- The leaning board of a folding book stand; an open hardback book, 290 mm wide and 228 mm high, rests on its front.
- Positions are from the foot's front edge and mid-width.
- Ledge, on the front: three 2.1 mm pilots in its rear edge, 8.5 mm up, at 0 and 60 mm either side. It covers the board from 1 to 16 mm up, and the book stands on it.
- Hinge leaf, on the rear: three holes for 3 mm screws, 54 mm up, at 0 and 22 mm either side.
- Two wire keepers, on the rear: holes for 3 mm screws, 115.5 and 136.5 mm up, 72.5 mm either side. The wire presses the rear face there with 27 N in all.
- The foot stands on the desk, with the board at 40 to 75 degrees. At 75 the book nearly tips it forward.
- Edge tape, 1 mm, goes round the top and sides.
- Desk width allowed: 350 mm. Damp cloth. 10,000 a year.

The board is 230 x 300 mm with its tape, and 229 x 298 without. The book, standing 16 mm up, reaches 244 mm, so its top 14 mm stand clear above the board; the stiff cover carries them, and the book's middle, 130 mm up, is well backed. It is 9 mm MDF, bought with a wood-grain face, which costs less than solid wood and wipes clean.

The foot is sawn at 15 degrees. At 75 degrees it then lies flat and bears out to its front edge. A square foot would rest on its rear edge, 8.7 mm further back, and give away that much safety against tipping.

All holes are drilled from the rear in one setting. The hinge and keeper pilots are 2.1 mm across and stop at 7.3 mm, so 1.7 mm is left and the front stays whole. Only the three 3.3 mm ledge holes go through, where the ledge hides them; they are countersunk to 6 mm so that the heads lie flush. The top corners are round, so that the tape bends round them.

The model, in OpenSCAD:

```openscad
// Back board, lying on its front: x runs up the board from the foot's front edge, y from mid-width; z = 0 is the rear face and z = -9 the front.

$fn = 96;

BAND_T = 1;
BACK_H = 230;
BACK_W = 300;
BACK_T = 9;
BACK_R = 20;
FOOT_BEVEL = 15;  // degrees; at the steepest setting the foot lies flat and bears out to its front edge
FOOT_RISE = BACK_T * tan(FOOT_BEVEL);
LEDGE_UP = 8.5;  // the ledge's middle, with its screws, from the foot's front edge
HEAD_D = 6;
PILOT_D = 2.1;
CLEAR_D = 3.3;
FACE_PILOT = 7.3;
LEDGE_SCREW_YS = [-60, 0, 60];
HINGE_UP = 40;
LEAF_HOLES = [for (y = [-22, 0, 22]) [14, y]];
PROP_UP = 126;  // the wire keepers' middle, from the foot's front edge
KEEPER_PITCH = 21;
KEEPER_Y = 72.5;
HINGE_PILOTS = [for (p = LEAF_HOLES) [HINGE_UP + p[0], p[1]]];
KEEPER_PILOTS = [for (j = [-1, 1], i = [-1, 1]) [PROP_UP + i * KEEPER_PITCH / 2, j * KEEPER_Y]];
LEDGE_HOLES = [for (y = LEDGE_SCREW_YS) [LEDGE_UP, y]];

eps = 0.01;

// A board's shape: square at x = 0, with two round corners at the far end.
module outline(length, width, radius, inset = 0) {
    l = length - inset;
    w = width - 2 * inset;
    r = radius - inset;
    hull() {
        translate([0, -w / 2])
            square([l - r, w]);
        for (j = [-1, 1])
            translate([l - r, j * (w / 2 - r)])
                circle(r = r);
    }
}

module foot() {
    rotate([90, 0, 0])
        linear_extrude(height = 2 * BACK_W, center = true)
            polygon([
                [0, -BACK_T],
                [FOOT_RISE, 0],
                [FOOT_RISE, eps],
                [-eps, eps],
                [-eps, -BACK_T]
            ]);
}

module pilot_hole() {
    translate([0, 0, -FACE_PILOT])
        cylinder(h = FACE_PILOT + eps, d = PILOT_D);
}

// Clearance hole with a 90 degree countersink in the rear face.
module csk_hole() {
    translate([0, 0, -BACK_T - eps])
        cylinder(h = BACK_T + 2 * eps, d = CLEAR_D);
    translate([0, 0, -HEAD_D / 2])
        cylinder(h = HEAD_D / 2 + eps, r1 = 0, r2 = HEAD_D / 2 + eps);
}

module board() {
    difference() {
        translate([0, 0, -BACK_T])
            linear_extrude(height = BACK_T)
                outline(BACK_H, BACK_W, BACK_R, BAND_T);
        foot();
        for (p = concat(HINGE_PILOTS, KEEPER_PILOTS))
            translate(p)
                pilot_hole();
        for (p = LEDGE_HOLES)
            translate(p)
                csk_hole();
    }
}

board();
```
